This part closes the mains compartment under a medical cart's deck and carries what is in it. Datum: the deck's underside at the cart's centre, x to the rear, y to the far side.

It hangs on four M5 threads at x = -158 and 163, y = ±110. It carries a 6.5 kg toroidal transformer, 170 across and 80 tall, on one M8 screw at (60, 100); a supply, 215 x 115 x 30, at (-15, -60), on four M4 screws at x ±75, y ±25 from its middle; a filter, 66 x 44 x 32, at (95, -160), on two M4 screws at x ±25 from its middle; and an M6 earth stud, pressed in at (20, -160). Breaker (rocker 42 x 20, two M3 screws 56 apart), interlock socket (M16 thread) and outer earth stud (M6) must be reached from the near side, y = -200.

From 25 mm below the deck downward, castors sweep circles of 114 mm radius round (±272, ±200). Stay within 117 mm below the deck. A fan draws air up through the deck and needs 2,500 mm² of inlet; no finger may get in. 40 a year.

An earthed metal box suits mains parts, and at this volume it should come from one flat blank. I use 2 mm DC01, laser cut, folded and powder coated. Powder insulates, so the floor's earth stud is pressed in before coating, and its thread and a 15 mm circle of floor round it are masked; the outer stud is joined to it by a lead.

The box is 295 x 400 mm and 110 mm deep. Its corners are 127 and 122 mm from the castor centres, so the 114 mm sweep clears them. The front and rear walls end in 22 mm lips, which lie above the wheels, with 5.5 mm holes for the deck's screws. The walls stop 5 mm short of each corner, so the folds don't collide, and the opening left there is far too small for a finger.

Inside there is 108 mm of height for the 80 mm transformer and its leads. Two rows of eleven 30 x 5 mm slots lie beside the transformer and supply, where nothing covers them, and give about 3,200 mm² of inlet. The near wall has the cut-outs for breaker, socket and earth stud.

The model, in CadQuery:

```python
"""Tray. z = 0 is the ground under the castors, so the deck's underside lies at z = CASTOR_H; x and y are the brief's."""

import cadquery as cq

CASTOR_H = 152
PROTECTIVE_AT = (20, -160)
TRAY_X, TRAY_HALF, TRAY_Z, TRAY_T, TRAY_LIP = (-145, 150), 200, 42, 2, 22
TRAY_SCREWS = [(x, y) for x in (TRAY_X[0] - 13, TRAY_X[1] + 13) for y in (-110, 110)]
TRAY_CORNER = 2 * TRAY_T + 1  # each wall ends so far short of the corner
VENT_ROWS, VENT, VENT_PITCH, VENT_COUNT = [(-115, 100), (120, -50)], (30, 5), 14, 11  # in the tray's floor
BREAKER_AT, BREAKER_PITCH, INTERLOCK_AT, EARTH_AT = (-60, 78), 56, (28, 98), (4, 116)  # x, z on the tray's near wall
TRANSFORMER_AT, SUPPLY_AT, FILTER_AT = (60, 100), (-15, -60), (95, -160)
SUPPLY_HOLES, FILTER_HOLES = [(x, y) for x in (-75, 75) for y in (-25, 25)], [(-25, 0), (25, 0)]


def rounded(sheet, middles, radius):
    """The sheet with the edges that have these midpoints rounded."""
    edges = [sheet.edges(cq.selectors.NearestToPointSelector(p)).val() for p in middles]
    return sheet.newObject(edges).fillet(radius)


(x0, x1), t, corner = TRAY_X, TRAY_T, TRAY_CORNER
floor, top = TRAY_Z + t, CASTOR_H - t  # upper face of the floor, lower face of the lips

# floor, side walls and lips
sides = (
    cq.Workplane("XZ")
    .polyline([
        (x0 - TRAY_LIP, CASTOR_H), (x0 + t, CASTOR_H), (x0 + t, floor),
        (x1 - t, floor), (x1 - t, CASTOR_H), (x1 + TRAY_LIP, CASTOR_H),
        (x1 + TRAY_LIP, top), (x1, top), (x1, TRAY_Z),
        (x0, TRAY_Z), (x0, top), (x0 - TRAY_LIP, top),
    ])
    .close()
    .extrude(TRAY_HALF - corner, both=True)
)
sides = rounded(sides, [(x0, 0, top), (x0 + t, 0, floor), (x1 - t, 0, floor), (x1, 0, top)], t)
sides = rounded(sides, [(x0 + t, 0, CASTOR_H), (x0, 0, TRAY_Z), (x1, 0, TRAY_Z), (x1 - t, 0, CASTOR_H)], 2 * t)

# floor, near and far walls
inner, rim, middle = TRAY_HALF - t, CASTOR_H - t / 2, (x0 + x1) / 2
ends = (
    cq.Workplane("YZ", origin=(x0 + corner, 0, 0))
    .polyline([
        (-TRAY_HALF, rim), (-TRAY_HALF, TRAY_Z), (TRAY_HALF, TRAY_Z), (TRAY_HALF, rim),
        (inner, rim), (inner, floor), (-inner, floor), (-inner, rim),
    ])
    .close()
    .extrude(x1 - x0 - 2 * corner)
)
ends = rounded(ends, [(middle, -inner, floor), (middle, inner, floor)], t)
ends = rounded(ends, [(middle, -TRAY_HALF, TRAY_Z), (middle, TRAY_HALF, TRAY_Z)], 2 * t)

tray = sides.union(ends)

tray = tray.cut(
    cq.Workplane("XY", origin=(0, 0, CASTOR_H))
    .pushPoints(TRAY_SCREWS)
    .circle(2.75)
    .extrude(5, both=True)
)

# screws and air inlet
tray = tray.cut(
    cq.Workplane("XY", origin=(0, 0, TRAY_Z))
    .pushPoints([TRANSFORMER_AT])
    .circle(4.5)
    .pushPoints([PROTECTIVE_AT])
    .circle(3)
    .pushPoints([(at[0] + x, at[1] + y) for at, holes in ((SUPPLY_AT, SUPPLY_HOLES), (FILTER_AT, FILTER_HOLES)) for x, y in holes])
    .circle(2.25)
    .pushPoints([(x, y + (i - (VENT_COUNT - 1) / 2) * VENT_PITCH) for x, y in VENT_ROWS for i in range(VENT_COUNT)])
    .slot2D(*VENT)
    .extrude(TRAY_T)
)

tray = tray.cut(
    cq.Workplane("XZ", origin=(0, -TRAY_HALF, 0))
    .pushPoints([BREAKER_AT])
    .rect(45, 22)
    .pushPoints([(BREAKER_AT[0] + x, BREAKER_AT[1]) for x in (-BREAKER_PITCH / 2, BREAKER_PITCH / 2)])
    .circle(1.7)
    .pushPoints([INTERLOCK_AT])
    .circle(8.1)
    .pushPoints([EARTH_AT])
    .circle(3.3)
    .extrude(-TRAY_T)
)

result = tray
```
